The carbon arm tubes of our drone are 20 mm outside and 18 mm inside, and their 1 mm wall can't hold a thread. Design an insert for the tube's ends, the same for both.

At each end an M2.5 x 5 screw enters from the side, 25.5 mm from the tube's end. Its head seats 11.25 mm from the tube's axis, so its tip reaches to 6.25 mm. It fixes the tube's angle in the neighbouring fitting. At the motor end the last 33 mm of the tube is also clamped from outside with about 2,000 N.

A sleeved bundle of wires, 7 mm thick, is pulled through after assembly and mustn't chafe. The insert may add 1 mm to the tube's length, but nothing to its diameter. Damp air gets in. 480 a year.

A thread needs metal, but only near the screw. I turn a 6061 sleeve, 29 mm long inside the tube, and bond it in with epoxy. At 17.8 mm outside it leaves 0.1 mm all round for the glue.

For the first 21 mm the bore is 16.5 mm, which saves weight. A cone then narrows it to 12 mm. That makes the wall 2.9 mm thick at the screw, enough for the screw to engage more than five turns. The screw's tip ends 0.25 mm short of the bore, so it can't touch the wires. The cone and a chamfer at the far end let the bundle slide through. At the motor end the bundle is also pulled across the bore's mouth in the flange, where a sharp edge could chafe it. That edge has a smooth 0.5 mm chamfer too.

A 1 mm flange, 19.5 mm across, stops the liner at the tube's end and so puts the thread under the tube's hole. The sleeve also backs the carbon under most of the clamp. Anodising parts the aluminium from the carbon, which would otherwise corrode it in damp air.

The model, in CadQuery:

```python
"""Tube liner. Its flange stops it at the tube's end, x = 0; a waxed screw through the tube's hole holds it in line while the epoxy sets."""

import math
import cadquery as cq

LEAD_IN, EDGE = 0.5, 0.3        # chamfers on large and on small seats
ARM_D = 20
TUBE_WALL = 1
BOND = 0.2                      # play of a bonded seat
LINER_L, LINER_BORE, LINER_HOLE = 29, 12, 25.5      # tapped liners, measured from the tube's end
LINER_FLANGE_D, LINER_FLANGE_T, LINER_ROOM_D, LINER_ROOM_L = 19.5, 1, 16.5, 21
LINER_D = ARM_D - 2 * TUBE_WALL - BOND
WIRE_CONE = (LINER_ROOM_D - LINER_BORE) / 2 * math.tan(math.radians(31))


def turned(profile):
    """Revolves a profile of (diameter, place along the axis) about x."""
    return (
        cq.Workplane("XZ")
        .polyline([(at, d / 2) for d, at in profile])
        .close()
        .revolve(360, (0, 0, 0), (1, 0, 0))
    )


liner = turned([
    (LINER_ROOM_D, LEAD_IN - LINER_FLANGE_T),
    (LINER_ROOM_D + 2 * LEAD_IN, -LINER_FLANGE_T),
    (LINER_FLANGE_D, -LINER_FLANGE_T),
    (LINER_FLANGE_D, 0),
    (LINER_D, 0),
    (LINER_D, LINER_L - EDGE),
    (LINER_D - 2 * EDGE, LINER_L),
    (LINER_BORE + 2 * LEAD_IN, LINER_L),
    (LINER_BORE, LINER_L - LEAD_IN),
    (LINER_BORE, LINER_ROOM_L + WIRE_CONE),
    (LINER_ROOM_D, LINER_ROOM_L),
])
screw_hole = cq.Workplane("XY", origin=(LINER_HOLE, 0, 0)).circle(2.5 / 2).extrude(-LINER_D)

result = liner.cut(screw_hole)
```
